Please design the upper housing of a table-top air pump unit; 20,000 a year, sold online, so it must survive a 1 m drop in its parcel. Datum: centre of the foot on the table, x right, y rear, z up.

- Base: outline 136 x 125 (superellipse, exponent 2.35), meeting you at z = 20. Its lip stands 2.4 high and 1.05 thick, 1.35 inside the outline.
- Base posts end at z = 44, at x = ±47, y = -31 and 23. Screws, 2.9 mm, rise 7 mm beyond them.
- Control panel: 116 x 96 (exponent 2.9), rim 2 thick, bonded on a plane through (0, -4, 66) that rises 12 degrees to the rear. An 83 x 74 board hangs 6 mm below that plane.
- Hose socket at the front: 31 wide, top at z = 34.
- Power socket: face at x = 57.8, y = 0, z = 51.1; barrel 5.5 x 11 on a 9 mm neck.
- Signal jack: face at x = -57.8, y = 0, z = 47.1; plug body 7 mm.

The housing joins two fixed outlines, encloses the works and takes knocks. At 20,000 a year I injection mould it in ABS, which is tough enough for parcels, with 2.5 mm walls.

The skin flows from the foot's oval to the squarer top. There a 2 mm frame carries the panel, and a land 0.8 mm high inside the panel's rim centres it. An 86 x 77 window lets the board through.

A rebate at the seam drops over the base's lip with 0.2 mm of play. Four bosses meet the posts at z = 44. They are cored from above, since solid roots over 6 mm thick would sink.

Through the full wall the power plug would stop short. A flat pad inside and a funnel outside leave a 1.2 mm web at each jack, so about 9 mm of the barrel enters its socket. The holes are 6.6 and 7.4 mm, each formed by a slide.

CAD program (CadQuery, mm):

```python
"""Shell."""

import math
import cadquery as cq

RIB_DRAFT = 0.5
FOOT_OVAL, TOP_OVAL = (68, 62.5, 2.35), (58, 48, 2.9)
SEAM = 20
WALL = 2.5
TOP_Y, TOP_Z, TILT = -4, 66, 12
TOP = cq.Location((0, TOP_Y, TOP_Z), (TILT, 0, 0))
DECK, LAND, WINDOW = 2, 0.8, (86, 77, 15)  # frame under the panel
LIP_H = 2.4
LIP_IN = 1.35
LIP_PLAY = 0.2
POSTS, POST_TOP = [(x, TOP_Y + y) for x in (-47, 47) for y in (-27, 27)], 44
PANEL_T = 2
PCB = 1.6
MAIN_Z = 43
MAIN_TOP = MAIN_Z + PCB
SHELL_BOSSES, PILOT_L = [(x, y, POST_TOP) for x, y in POSTS], 9.5
JACK_PAD, JACK_FLOOR = 58.5, 59.7
DC_Z, DC_HOLE = MAIN_TOP + 6.5, 6.6  # barrel socket 5.5 x 2.1
MIRROR_Z, MIRROR_HOLE = MAIN_TOP + 2.5, 7.4  # 3.5 jack on the left side
PORT_W = 31
PORT_H = 14
AIR_Z = SEAM + PORT_H / 2


def oval(a, b, n, inset=0):
    """A superellipse: n = 2 is an ellipse, and a larger n is squarer."""
    points = []
    for k in range(24):
        c, s = math.cos(math.radians(120 + 15 * k)), math.sin(math.radians(120 + 15 * k))
        r = (abs(c) ** n + abs(s) ** n) ** (-1 / n)
        points.append(cq.Vector((a - inset) * r * c, (b - inset) * r * s, 0))
    return cq.Wire.assembleEdges([cq.Edge.makeSpline(points, periodic=True, parameters=list(range(25)))])


def grown(r, length, at, draft=RIB_DRAFT, direction=(0, 0, 1)):
    """A boss or a core pin of radius r at its free end, which widens by its draft."""
    return cq.Solid.makeCone(r, r + length * math.tan(math.radians(draft)), length, cq.Vector(*at), cq.Vector(*direction))


def shell_form(inset=0.0, drop=0.0):
    """The upper shell's skin, or the room inset inside it, which ends drop under the panel's seat."""
    wires = []
    for s in (-0.04, 0.25, 0.5, 0.75, 1.04):
        g = 0.1 * s + 0.9 * s * s
        a, b, n = (u + (v - u) * g for u, v in zip(FOOT_OVAL, (TOP_OVAL[0] + 0.4, TOP_OVAL[1] + 0.4, TOP_OVAL[2])))
        place = cq.Location((0, TOP_Y * g, SEAM + (TOP_Z - SEAM) * s), (TILT * s, 0, 0))
        wires.append(oval(a, b, n, inset * (1 + 0.1 * s * s)).moved(place))
    above = cq.Workplane(cq.Plane(TOP)).workplane(offset=-drop).rect(200, 200).extrude(50)
    below = cq.Workplane("XY", origin=(0, 0, SEAM - 0.2 * inset)).rect(200, 200).extrude(-50)
    return cq.Workplane(obj=cq.Solid.makeLoft(wires)).cut(above).cut(below)


def port_notch(play=0.1, below=1):
    """Room for the hose socket's face: drafted sides and round upper corners."""
    w, h, lean = PORT_W / 2 + play, PORT_H / 2 + play, 0.3
    return (
        cq.Workplane("XZ", origin=(0, -100, AIR_Z))
        .polyline([(w, -PORT_H / 2 - below), (-w, -PORT_H / 2 - below), (lean - w, h), (w - lean, h)])
        .close()
        .extrude(-48)
        .edges("|Y and >Z")
        .fillet(3)
    )


def jack_recess(side, z, hole):
    """The funnel and the hole in front of a jack; side is +1 on the right."""
    outline = [(JACK_PAD - 2, 0), (JACK_PAD - 2, hole / 2), (JACK_FLOOR, hole / 2), (JACK_FLOOR, 5), (JACK_FLOOR + 9, 8.6), (100, 8.6), (100, 0)]
    return (
        cq.Workplane("XZ", origin=(0, 0, z))
        .polyline([(side * x, -r) for x, r in outline])
        .close()
        .revolve(360, (0, 0, 0), (1, 0, 0))
    )


def boss_relief(x, y, z):
    """What is cored out of a boss from above, under the panel."""
    return grown(1.45, 25, (x, y, z + PILOT_L), 0.6)


bosses = [grown(3, 40, at) for at in SHELL_BOSSES]
for side, z in ((1, DC_Z), (-1, MIRROR_Z)):  # flat pads in front of the jacks
    corners = [
        cq.Vector(side * (JACK_PAD + 0.01 * (DC_Z - h)), y, h)
        for y, h in ((-7.4, z - 8.4), (7.4, z - 8.4), (7.8, 80), (-7.8, 80))
    ]
    pad = cq.Face.makeFromWires(cq.Wire.makePolygon(corners, close=True))
    pad = pad.fillet2D(6.5, sorted(pad.Vertices(), key=lambda v: v.Z)[:2])
    bosses.append(cq.Solid.extrudeLinear(pad, cq.Vector(side * 15, 0, 0)))

shell = shell_form().cut(shell_form(WALL, DECK))

# land that locates the panel
land = cq.Solid.makeLoft(
    [
        oval(*TOP_OVAL, PANEL_T + 0.25).moved(TOP),
        oval(*TOP_OVAL, PANEL_T + 0.6).moved(TOP * cq.Location((0, 0, LAND))),
    ],
    True,
)
shell = shell.union(cq.Workplane(obj=land))

room = shell_form(WALL / 2, DECK / 2)
for boss in bosses:
    shell = shell.union(room.intersect(cq.Workplane(obj=boss)))

window = (
    cq.Workplane("XY", origin=(0, TOP_Y, 45))
    .rect(WINDOW[0], WINDOW[1])
    .extrude(40)
    .edges("|Z")
    .fillet(WINDOW[2])
)
shell = shell.cut(window)

for x, y, z in SHELL_BOSSES:
    pilot = grown(1.09, PILOT_L + 0.1, (x, y, z + PILOT_L + 0.1), 0.6, (0, 0, -1))  # pilot for a 2.9 screw
    shell = shell.cut(cq.Workplane(obj=pilot)).cut(cq.Workplane(obj=boss_relief(x, y, z)))

lip = cq.Solid.extrudeLinear(
    oval(*FOOT_OVAL, LIP_IN - LIP_PLAY).moved(cq.Location((0, 0, SEAM - 1))), [], cq.Vector(0, 0, LIP_H + 1.2)
)
shell = (
    shell.cut(cq.Workplane(obj=lip))
    .cut(port_notch())
    .cut(jack_recess(1, DC_Z, DC_HOLE))
    .cut(jack_recess(-1, MIRROR_Z, MIRROR_HOLE))
)

result = shell
```
